On a marching drum's carrier, this part rests against the player's waist, through a pad, and takes the drum's weight from two rod clamps to an upright bar.

Datum: the lower of two M5 bolts that hold the bar, on the centreline.

- The bar is flat and 40 mm wide, on the drum side; its second bolt is 109 mm up.
- The clamps have hollow flanges of 240 mm radius, 62 mm wide and 42 mm high, centred 47 mm up. Each is held by two M5 bolts, at 12 and 23 degrees round a curve that begins 22 mm from the centreline.
- Another bar starts 142 mm up, on the player's side.
- Each clamp brings 50 N down and a tilting moment of 10.7 Nm.
- Sweat and rain, little weight; 3,000 a year.

The bar wants a flat seat and the clamps want a curve, so the plate has a flat middle 44 mm wide, 2 mm more than the bar on each side, and two wings rolled to 240 mm. The wings run round 27 degrees, which carries the clamps' flanges to their outer edges and wraps the plate round the waist.

I use 3 mm aluminium 5052-H32, a grade that rolls well, cut flat with its holes, rolled and powder coated. It is 150 mm high and ends 10 mm below the other bar. The two top corners are cut off by 42 x 42 mm, and the corners are rounded.

The clamps' moments add up to 21.4 Nm. Over the 109 mm between the bar's bolts, that is at most 196 N on each. All six holes are 5.5 mm. How much the wings give under the clamps is still to be tested.

The model, in CadQuery:

```python
"""Belly plate.

The origin is on the centreline of the drum side's face, 57 mm above the datum; y runs up and z toward the drum.
CLAMP_Z, BELLY_LOW and BELLY_BOLTS are heights above a level 282 mm below the datum.
"""

from math import cos, degrees, radians, sin
import cadquery as cq

SOCKET_SCREW = 23
CLAMP_Z = 329
BELLY_LOW, BELLY_HIGH, BELLY_T, BELLY_R, BELLY_FLAT, BELLY_WING, CLAMP_WING = 264, 150, 3, 240, 22, 27, 17.5
BELLY_CORNER = (42, 42)
BELLY_ROUND = 4
BELLY_BOLTS = (282, 391)
CLEAR = {4: 4.5, 5: 5.5, 6: 6.6}
SIDES = (-1, 1)


def round_by(radius, arc):
    """So far round a convex face whose crown is the origin."""
    turn = cq.Location((0, 0, -radius), (0, 1, 0), degrees(arc / radius))
    return turn * cq.Location((0, 0, radius))


def on_wing(side, angle):
    return cq.Location((side * BELLY_FLAT, 0, 0)) * round_by(BELLY_R, side * radians(angle) * BELLY_R)


CLAMP_UP = CLAMP_Z - BELLY_LOW - BELLY_HIGH / 2
BELLY_HOLES = [cq.Location((0, z - BELLY_LOW - BELLY_HIGH / 2, 0)) for z in BELLY_BOLTS]
BELLY_HOLES += [
    on_wing(side, CLAMP_WING) * round_by(BELLY_R, k * SOCKET_SCREW) * cq.Location((0, CLAMP_UP, 0))
    for side in SIDES
    for k in SIDES
]


def wing_point(side, radius, angle):
    """A point of the section, so far round a wing."""
    return (side * (BELLY_FLAT + radius * sin(radians(angle))), radius * cos(radians(angle)) - BELLY_R)


def corner_cut(side):
    wide, high = BELLY_CORNER
    sections = []
    for share in (-0.2, 0.3, 0.7, 1.2):  # the cut corner stands square to the curved sheet
        place = on_wing(side, BELLY_WING - degrees(share * wide / BELLY_R)) * cq.Location(
            (0, BELLY_HIGH / 2 - (1 - share) * high, 0)
        )
        corners = [(0, 0, -high / 2), (0, 2 * high, -high / 2), (0, 2 * high, high / 2), (0, 0, high / 2)]
        sections.append(cq.Wire.makePolygon(corners, close=True).moved(place))
    return cq.Workplane(obj=cq.Solid.makeLoft(sections))


back = BELLY_R - BELLY_T
plate = (
    cq.Workplane("XZ")
    .moveTo(*wing_point(-1, back, BELLY_WING))
    .threePointArc(wing_point(-1, back, BELLY_WING / 2), (-BELLY_FLAT, -BELLY_T))
    .lineTo(BELLY_FLAT, -BELLY_T)
    .threePointArc(wing_point(1, back, BELLY_WING / 2), wing_point(1, back, BELLY_WING))
    .lineTo(*wing_point(1, BELLY_R, BELLY_WING))
    .threePointArc(wing_point(1, BELLY_R, BELLY_WING / 2), (BELLY_FLAT, 0))
    .lineTo(-BELLY_FLAT, 0)
    .threePointArc(wing_point(-1, BELLY_R, BELLY_WING / 2), wing_point(-1, BELLY_R, BELLY_WING))
    .close()
    .extrude(BELLY_HIGH / 2, both=True)
)
for side in SIDES:
    plate = plate.cut(corner_cut(side))

plate = (
    plate.edges()
    .filter(lambda e: abs(e.Length() - BELLY_T) < 0.01 and abs(e.Center().x) > 2 * BELLY_FLAT)
    .fillet(BELLY_ROUND)
)

holes = cq.Workplane("XY").pushPoints(BELLY_HOLES).cylinder(4 * BELLY_T, CLEAR[5] / 2)

result = plate.cut(holes)
```
